This is the body of a closed servo motor: it holds the stator, joins the two end shields, which stand 139 mm apart, and sheds about 160 W into air at 40 °C. Measured from its front end, it takes a Ø122.10 steel stack from 19 to 109 mm, which must stay put under 25 N·m with the housing at 100 °C, and a Ø121.92 spigot 6 mm long at each end, held by M5 bolts at (34, 56.5) from the axis and every quarter turn, reaching 10 to 12 mm in. On top, a 41 mm square connector block centred at 115 mm needs M4 threads at (across, along) (12, 109.5) and (−12, 120.5), an M4 earth thread at (11.5, 119.5), a Ø2.5 locating pin at 102 mm and a way through for a 16 × 6 mm plug at 127.6 mm; all else stays inside a 130 mm square and clear of M8 screw heads on a 145 mm circle at the corners, for 20,000 motors a year.

Heat, a constant section and 20,000 a year point to a 6063-T6 extrusion, sawn and then bored.

- **Fins:** 1.8 mm thick at a pitch of about 5 mm, over a wall of at least 2.9 mm outside the bore.
- **Bolts:** each M5 thread has 2.4 mm of metal toward the bore. The grooves over it are only 3.5 mm deep, which leaves 2.5 mm there.
- **Corners:** recessed to a round floor 7.9 mm from each M8 screw's centre; the head needs 6.5.
- **Bore:** extruded at Ø120.5 and opened to Ø122 for the spigots and stack. The raw metal left between them makes the shoulder at 19 mm.
- **Grip:** the 0.1 mm shrink fit is lost about 70 K above room temperature, as aluminium grows more than steel. Two shallow grooves, 15 mm wide, hold epoxy that keeps the stack from there on.
- **Top:** a plain strip 41.4 mm wide seats the block. The 24 × 8 mm window and all the holes lie under it.

The part in CadQuery (millimetres):

```python
"""Housing. z = 0 is its front end, z points to the rear and y is up.

Names that end in _AT are distances behind the motor's mounting face, which lies 14 mm in front of the housing.
"""

from math import acos, cos, radians, sin, sqrt, tan
import cadquery as cq

FRAME = 130
FLANGE_T = 14
HOUSING_L = 139
HOUSING_AT = FLANGE_T
LEAD_IN = 0.5
PITCH = {3: 0.5, 4: 0.7, 5: 0.8, 6: 1.0}
BOLT_XY = (34, 56.5)
BOLT_THREAD_L = 13
FACE_W, STRIP_W, SIDE_STRIP_W = 84, 41.4, 8
FIN_T, FINS, END_WALL_T = 1.8, (6.5, 10.5, 15, 20, 25, 30, 35), 2.9
FIN_ROOT_R, GROOVE_MOST, GROOVE_OVER_BOLT, EDGE_R = 64, 9.5, 3.5, 0.5
CORNER_FOOT, CORNER_CROWN, CORNER_R = 49, 45.8, 40  # the round floor of a corner recess
FLUTES, FLUTE_W, FLUTE_DEPTH = (53, 57, 61), 2.2, 0.7
RAW_BORE, SEAT_D, FRONT_SEAT_L = 120.5, 122, 7
PLUG_WINDOW = (24, 8)  # in the top wall, under the connector block
EARTH_AT = 133.5
EARTH_Y = 11.5
POWER_AT = 129
BLOCK_SCREW_XY = (5.5, -12)
STACK_AT, SHEETS, SHEET_T = 33, 180, 0.5
STACK_L = SHEETS * SHEET_T
SHRINK_FIT = 0.1  # the aluminium housing outgrows it at 92 C, so the stack is bonded in as well
BOND_W, BOND_GAP, BOND_RAMP = 15, 0.05, 2  # two shallow grooves in the bore hold the epoxy; 25 N m shears it with 0.04 MPa
BONDS_AT = (STACK_AT + STACK_L / 4, STACK_AT + 3 * STACK_L / 4)
STATOR_D = SEAT_D + SHRINK_FIT
STATOR_PIN = (2.5, 6)
PIN_AT = 116
BOARD_T = 1.6
BOARD_H = 13
RING_BOARD_AT = STACK_AT + STACK_L + BOARD_H
RING_BOARD_TOP = RING_BOARD_AT + BOARD_T
LEAD_HEADER = (18, 8)
LEAD_PLUG_AT = RING_BOARD_TOP + LEAD_HEADER[1] / 2


def polar(r, angle):
    return r * cos(radians(angle)), r * sin(radians(angle))


def spun(point, angle):
    """A point, or a corner with its radius, turned about the axis."""
    c, s = polar(1, angle)
    return (point[0] * c - point[1] * s, point[0] * s + point[1] * c, *point[2:])


def all_round(corners, count=4):
    """The corners of one sector, repeated clockwise round the axis."""
    return [spun(c, -360 * k / count) for k in range(count) for c in corners]


def lean(depth, angle):
    return depth * tan(radians(angle))


def outline(corners):
    """A closed wire through rounded corners (x, y, radius)."""
    points, bends = [cq.Vector(x, y, 0) for x, y, _ in corners], []
    for k, p in enumerate(points):
        r, back, on = corners[k][2], (points[k - 1] - p).normalized(), (points[(k + 1) % len(points)] - p).normalized()
        half = acos(back.dot(on)) / 2
        bends.append((p + back * (r / tan(half)), p + (back + on).normalized() * (r / sin(half) - r), p + on * (r / tan(half))))
    wire = cq.Workplane("XY").moveTo(bends[-1][2].x, bends[-1][2].y)
    for k, (start, middle, end) in enumerate(bends):
        if (start - bends[k - 1][2]).Length > 1e-6:
            wire = wire.lineTo(start.x, start.y)
        wire = wire.threePointArc((middle.x, middle.y), (end.x, end.y))
    return wire.close()


def turned(corners):
    """Half a section through the axis, from corners (radius, z), revolved."""
    return cq.Workplane("XZ").polyline(corners).close().revolve(360, (0, 0), (0, 1))


def tapped(size, depth):
    """A blind tapped hole, down from z = 0: the thread, three more pitches of its core, and the drill's point."""
    core, floor = (size - PITCH[size]) / 2, -depth - 3 * PITCH[size]
    return turned([(0, 0), (size / 2, 0), (size / 2, -depth), (core, -depth), (core, floor), (0, floor - lean(core, 20))])


BOLTS = all_round([BOLT_XY])
BLOCK_SCREWS = all_round([BLOCK_SCREW_XY], 2)


def housing_corners():
    """The extruded section, clockwise. Each face has its bolt under the grooves on its right; the top face has a wide strip."""
    top, side = FRAME / 2, FACE_W / 2

    def half(strip, bolt):
        fins = [f for f in FINS if f > strip / 2]
        edges = [strip / 2, *(f + way * FIN_T / 2 for f in fins for way in (-1, 1)), side - END_WALL_T]
        corners = []
        for a, b in zip(edges[::2], edges[1::2]):
            floor = max(sqrt(FIN_ROOT_R**2 - a**2), top - GROOVE_MOST)
            if bolt and b > BOLT_XY[0] - 4:
                floor = top - GROOVE_OVER_BOLT
            corners += [(a, top, EDGE_R), (a, floor, EDGE_R), (b, floor, EDGE_R), (b, top, EDGE_R)]
        corners.append((side, top, EDGE_R))
        for z in FLUTES[::-1]:
            corners += [(side, z + FLUTE_W / 2, EDGE_R), (side - FLUTE_DEPTH, z + FLUTE_W / 4, EDGE_R), (side - FLUTE_DEPTH, z - FLUTE_W / 4, EDGE_R), (side, z - FLUTE_W / 2, EDGE_R)]
        return [*corners, (side, CORNER_FOOT, 2 * EDGE_R)]

    def face(strip):
        return [*((-x, y, r) for x, y, r in half(strip, False)[::-1]), *half(strip, True), (CORNER_CROWN, CORNER_CROWN, CORNER_R)]

    return [spun(c, -90 * k) for k in range(4) for c in face(SIDE_STRIP_W if k else STRIP_W)]


def stator_seat_corners():
    """The bore behind the stator's shoulder with its two grooves, as (diameter, z) from the front."""
    floor_d, half = STATOR_D + 2 * BOND_GAP, BOND_W / 2
    groove = [(SEAT_D, -half - BOND_RAMP), (floor_d, -half), (floor_d, half), (SEAT_D, half + BOND_RAMP)]
    return [(SEAT_D, STACK_AT - HOUSING_AT), *((d, at - HOUSING_AT + z) for at in BONDS_AT for d, z in groove), (SEAT_D, HOUSING_L - 2 * LEAD_IN)]


r, shoulder = SEAT_D / 2, STACK_AT - HOUSING_AT
housing = outline(housing_corners()).moveTo(0, 0).circle(RAW_BORE / 2).extrude(HOUSING_L)

# Seats for the front spigot, and for the stator and rear spigot
housing = housing.cut(turned([(0, 0), (r + LEAD_IN, 0), (r, 2 * LEAD_IN), (r, FRONT_SEAT_L), (0, FRONT_SEAT_L)]))
housing = housing.cut(turned([(0, shoulder), *((d / 2, z) for d, z in stator_seat_corners()), (r + LEAD_IN, HOUSING_L), (0, HOUSING_L)]))

rear_hole = tapped(5, BOLT_THREAD_L)
front_hole = rear_hole.rotate((0, 0, 0), (1, 0, 0), 180)
for x, y in BOLTS:
    housing = housing.cut(rear_hole.translate((x, y, HOUSING_L))).cut(front_hole.translate((x, y, 0)))

# Through the top wall: the lead plug's window, the stator's pin, one M4 for the earth lug and two for the block
housing = housing.cut(cq.Workplane("XZ", origin=(0, FRAME / 2, LEAD_PLUG_AT - HOUSING_AT)).slot2D(*PLUG_WINDOW).extrude(10))
for (across, at), d in [((0, PIN_AT), STATOR_PIN[0]), ((EARTH_Y, EARTH_AT), 4), *(((y, POWER_AT + x), 4) for x, y in BLOCK_SCREWS)]:
    housing = housing.cut(cq.Workplane("XZ", origin=(across, FRAME / 2, at - HOUSING_AT)).circle(d / 2).extrude(10))

result = housing
```
